- The spine of a 1.5 m reception robot: everything above the base hangs on it.
- Heights are from the floor. It stands on a steel foot whose top is at 200.3 mm.
- Left and right: angle brackets for three shelves, each held at two heights: 226 and 244, 779 and 797, 864 and 882 mm.
- Front: an electronics carrier at 337 and 407 mm, a computer carrier at 701 and 741, a shoulder beam at 960, 1,095 and 1,130.
- Back: a switch bracket at 1,095 and 1,130 mm.
- All these take M5 screws on the column's centre lines, and only their outer side can be reached.
- Side brackets are made for faces 40 mm apart.
- Load: a 50 N pull at 1,160 mm, any direction.
- Keep clear above 1,150 mm, where a stop button's body sits.
- 100 a year.

With 21 screws that can be reached from outside only, the wall itself has to hold the threads. Square tube of 40 × 40 × 5 mm gives four flat faces, and 5 mm of steel takes six turns of an M5 thread, so no nuts or inserts are needed inside. Mild steel welds to the foot; the tube is sawn, drilled and tapped, then powder coated after welding with the threads masked.

The pull makes 50 N × 0.96 m = 48 N m at the foot. With its rounded corners the section has a modulus of about 6,100 mm³, so the stress is 8 MPa. The top bends by about 0.6 mm.

The tube runs from 200.3 to 1,145 mm. That leaves 15 mm above the highest screw and stays below the stop button.

The model, in CadQuery:

```python
"""Column."""

import cadquery as cq

BASE_ROWS = (
    (55, 283, 163, 335, 2.15, 1.85, 0, -55, 22), (95, 279, 160, 327, 2.2, 1.85, 0, -55, 21), (145, 268, 154, 308, 2.3, 1.8, 0, -55, 18),
    (180, 256, 147, 288, 2.4, 1.8, 0, -55, 13), (196, 248, 142, 275, 2.45, 1.8, 0, -55, 11), (204, 239, 135, 264, 2.45, 1.8, 0, -55, 10),
    (207, 227, 124, 251, 2.45, 1.8, 0, -55, 9))
SHELL_WALL = 3
BASE_TOP = BASE_ROWS[-1][0]
THICK = 6.35
FOOT_T = 7.94
COVER_STANDOFF = 18
DECK_Z = BASE_TOP - SHELL_WALL - COVER_STANDOFF
DECK_TOP = DECK_Z + THICK
COLUMN = 40
COLUMN_WALL = 5
COLUMN_TOP = 1145
FORMERS = {"Hem": (262, -150, 148), "Hip": (815, -66, 94), "Waist": (900, -54, None)}  # underside, front flange, rear flange
ANGLE_BOLTS = (18, 36)
CHASSIS_BOARD_Z = 372
COMPUTER_Z = 715
COLUMN_SCREWS = {"board": (CHASSIS_BOARD_Z - 35, CHASSIS_BOARD_Z + 35), "computer": (COMPUTER_Z - 14, COMPUTER_Z + 26), "beam": (960, 1095, 1130)}


def column_holes(plane, heights, length, both=False):
    """Drills for the threads in the column's walls, from its axis outwards."""
    return cq.Workplane(plane).pushPoints([(0, z) for z in heights]).circle(2.5).extrude(length, both=both)


def square_bar(width, radius):
    """A square bar with rounded corners, as long as the column."""
    return (
        cq.Workplane("XY", origin=(0, 0, DECK_TOP + FOOT_T))
        .rect(width, width)
        .extrude(COLUMN_TOP - DECK_TOP - FOOT_T)
        .edges("|Z")
        .fillet(radius)
    )


side_heights = [z - drop for z, _, _ in FORMERS.values() for drop in ANGLE_BOLTS]
front_heights = [z for heights in COLUMN_SCREWS.values() for z in heights]
rear_heights = COLUMN_SCREWS["beam"][1:]

column = (
    square_bar(COLUMN, 2 * COLUMN_WALL)
    .cut(square_bar(COLUMN - 2 * COLUMN_WALL, COLUMN_WALL))
    .cut(column_holes("YZ", side_heights, COLUMN / 2 + 1, both=True))
    .cut(column_holes("XZ", front_heights, COLUMN / 2 + 1))
    .cut(column_holes("XZ", rear_heights, -COLUMN / 2 - 1))
)

result = column
```
